The top plate of a blotting unit's lid spreads the push of three hand knobs onto a block beneath it. Datum: centre of its underside, seen from above.

- Studs, 9.5 mm across with tips of 6.5 mm, pass it at (−118.25, 0) and (118.25, ±118.25). The lid may arrive 5 mm aside and must drop over them.
- Knob hubs, 21.6 mm across, press round the studs with up to 25 N and must bear all round.
- A lead's sleeve, 9 mm across, passes at (73, 118.25) to a plug on the tray.
- A post 7.9 mm across, potted in sealant, comes up at (−79, −92.5).
- The block is cemented below. Its M3 screws at (±92.5, ±92.5) stand 2 mm out of its top meanwhile; one at (−68.5, −92.5) ends level.
- Side strips 6 mm thick hang under the edges, 3.5 mm clear of a 254 mm square tray.

The plate may weigh 10 N. Splashes hold 20% methanol. 300 a year.

The tray, its clearance and the side strips add up to a 273 mm square. I rout it from 6 mm acrylic, which cements to its neighbours and weighs 5 N. A 12 mm plate would weigh 10.3 N, which is over the limit.

The stud holes have two limits. To catch the lid 5 mm aside, with a 1.5 mm lead-in below, they need about 13.5 mm. Above 15.5 mm a hub would no longer cover the hole with the lid pushed aside. They are 14.5 mm. The lead's hole is the same, and the 9 mm sleeve clears it wherever the studs let the lid sit.

The post's hole is 9.5 mm, with 0.8 mm a side for sealant. Four blind holes, 3.2 mm across and 3 mm deep, take the corner screws' tips and set the block in place while its cement cures; a fifth gives the last screw room. Were the four only as deep as the tips are long, 2 mm, a screw 0.2 mm too long would hold the block 0.2 mm off the plate. At 3 mm they have 1 mm to spare, with 3 mm of acrylic above them. The upper edge is rounded to 1.5 mm for the hands.

CAD program (CadQuery, mm):

```python
"""Lid top."""

import cadquery as cq

THIN = 6
BASE, RAIL_W = 254, 17.5
RAIL_AT = (BASE - RAIL_W) / 2
LID = 273
CORNER_R = 2
EDGE_R = 1.5
LID_HOLE = 14.5
LEAD_IN = 1.5  # with the stud's chamfer it catches the lid anywhere in the skirt's play
TIP_HOLE, TIP_DEPTH = 3.2, 3  # the screws' tips, 2 long, set the block in its place while it is cemented
SCREW_AT = 92.5
TERMINAL_X = 68.5
CATHODE_PLUG_X, ANODE_PLUG_X = 73, 79
POST_PASS = 9.5
FIXINGS = [(x, y) for x in (-SCREW_AT, SCREW_AT) for y in (-SCREW_AT, SCREW_AT)]
STUDS = [(-RAIL_AT, 0), (RAIL_AT, RAIL_AT), (RAIL_AT, -RAIL_AT)]
CATHODE_PLUG = (CATHODE_PLUG_X, RAIL_AT)
ANODE_SCREW, ANODE_PLUG = (-TERMINAL_X, -SCREW_AT), (-ANODE_PLUG_X, -SCREW_AT)

top = (
    cq.Workplane("XY")
    .box(LID, LID, THIN, centered=(True, True, False))
    .edges("|Z")
    .fillet(CORNER_R)
    .faces(">Z")
    .edges()
    .fillet(EDGE_R)
)
top = (
    top.pushPoints([*STUDS, CATHODE_PLUG])
    .circle(LID_HOLE / 2)
    .cutBlind(THIN)
    .faces("<Z")
    .edges(cq.selectors.RadiusNthSelector(-1))
    .chamfer(LEAD_IN)
)
top = top.pushPoints([ANODE_PLUG]).circle(POST_PASS / 2).cutBlind(THIN)
top = top.pushPoints([*FIXINGS, ANODE_SCREW]).circle(TIP_HOLE / 2).cutBlind(TIP_DEPTH)

result = top
```
